- Closes the outer end of a drone's right wing and carries its position lamp.
- Datum: the wing's end face, x aft from its leading edge, z up from the chord line.
- Wing there: chord 274 mm, with skins 1.1 mm thick, to which the tip is bonded. The skins end at x 194.5, where a web closes them; ahead of it the end face is a rib with a hole for the lamp's leads. Behind the web lies the aileron, which stops 4 mm short of the end face.
- Lens: a separate green piece that completes the outer shape. It fills the front upper corner: above z 0, ahead of x 90, from 68 mm outboard.
- LED: 5 mm, axis at x 62, z 7, pointing outboard. It is pushed in from the wing side, and its light must reach the lens.
- Room: up to 150 mm outboard.
- Loads: air at 17 m/s, and a brush with the grass on landing.
- Sun and rain.
- Yearly need: 40.

Both faces of this cap curve, and it needs a lamp bore and a seat for the lens. Printing it in nylon powder gives all of that in one piece, and nylon bends rather than cracks when the tip touches the grass.

It reaches 100 mm outboard. Over that length the chord shrinks from 274 to 208 mm, the leading edge sweeps back 50 mm and the section thins to about two fifths of its height, so the wing ends in a face about 13 mm high.

The inner 49 mm are hollow with a 1.2 mm wall, close to the skins' 1.1 mm, to which it is bonded edge to edge. The outer half is solid. It holds the lens's corner seat and a 5.2 mm bore that leads the LED's light into the lens. The solid part weighs roughly 170 g, the price of this simple form. The cap is painted white like the wing.

A 1.2 mm wall closes the rear of the hollow at the end face, from x 190 to the hollow's rear end. The hollow runs back to x 247 but the wing's skins end at x 194.5, so without the wall a gap 52 mm long and 17 to 5 mm high would stand open towards the aileron, and rain could reach the LED's leads and, through the rib's hole, the wing. The wall's front 4.5 mm lap the ends of the web and the rib, and are bedded on them in a bead of glue.

The part in CadQuery (millimetres):

```python
"""Right wing tip. Y runs outboard, and the wing's end face lies at y = 1780 (WING_END)."""

import cadquery as cq

SHELL = 1.2
WING_FOIL = (((0, 0), (0, 0.045), (0.14, 0.105), (0.42, 0.114), (0.66, 0.068)), ((0, 0), (0, -0.02), (0.04, -0.03), (0.12, -0.0304), (0.25, -0.0263)), 0.0025)  # upper, lower, edge
WING_END = 1780
WING_TIP = ((0, 0, 274, 0, 1), (25, 2, 268, 0, 1), (50, 9, 257, 0, 0.97), (75, 22, 240, 1, 0.88), (100, 50, 208, 2, 0.55))


def nose_point(foil, chord, s, depth=0):
    """A point on the curved part: s runs from -1 below, through 0 at the nose, to 1 above."""
    upper, lower, _ = foil
    p = [cq.Vector(u, v) for u, v in (upper if s >= 0 else lower)]
    while len(p) > 2:
        p = [a + (b - a) * abs(s) for a, b in zip(p, p[1:])]
    way = (p[1] - p[0]).normalized() * (1 if s >= 0 else -1)
    return (p[0] + (p[1] - p[0]) * abs(s)) * chord + cq.Vector(way.y, -way.x) * depth


def aft_point(foil, chord, u, side, depth=0):
    """A point on the straight part, at the fraction u of the chord, above (side 1) or below."""
    upper, lower, edge = foil
    u0, v0 = (upper if side > 0 else lower)[-1]
    slope = (side * edge - v0) / (1 - u0)
    return cq.Vector(u, v0 + slope * (u - u0)) * chord - cq.Vector(-slope, 1).normalized() * (side * depth)


def section(foil, chord, origin, depth, end):
    points = [nose_point(foil, chord, k / 12, depth) for k in range(-12, 13)]
    low, high = (aft_point(foil, chord, end, side, depth) for side in (-1, 1))
    return (
        cq.Workplane("XZ", origin=origin)
        .moveTo(low.x, low.y)
        .lineTo(points[0].x, points[0].y)
        .spline(points, parameters=list(range(25)))
        .lineTo(high.x, high.y)
        .close()
        .val()
    )


def tip_body(rows, depth=0):
    wires = []
    for beyond, back, chord, rise, thin in rows:
        upper, lower = ([(u, v * thin) for u, v in half] for half in WING_FOIL[:2])
        foil = (upper, lower, WING_FOIL[2] * WING_TIP[0][2] / chord)
        origin = (back, WING_END + beyond - depth, rise)
        wires.append(section(foil, chord, origin, depth, 0.9 if depth else 1))
    return cq.Workplane(obj=cq.Solid.makeLoft(wires))


rain_wall = cq.Workplane(origin=(190, WING_END - 5, -20)).box(70, 5 + SHELL, 60, centered=False)  # left standing at the end face, from the wing's web aft
hollow = tip_body(WING_TIP[:3], SHELL).cut(rain_wall)

lens = (
    cq.Workplane(origin=(-40, WING_END + 68, 0))
    .box(130, 72, 120, centered=False)
    .edges("|Z")
    .fillet(10)
)

tip_lamp = (
    cq.Workplane("XZ", origin=(62, WING_END + WING_TIP[2][0] - SHELL - 1, 7))
    .circle(5.2 / 2)
    .extrude(-27)
)

result = tip_body(WING_TIP).cut(hollow).cut(lens).cut(tip_lamp)
```
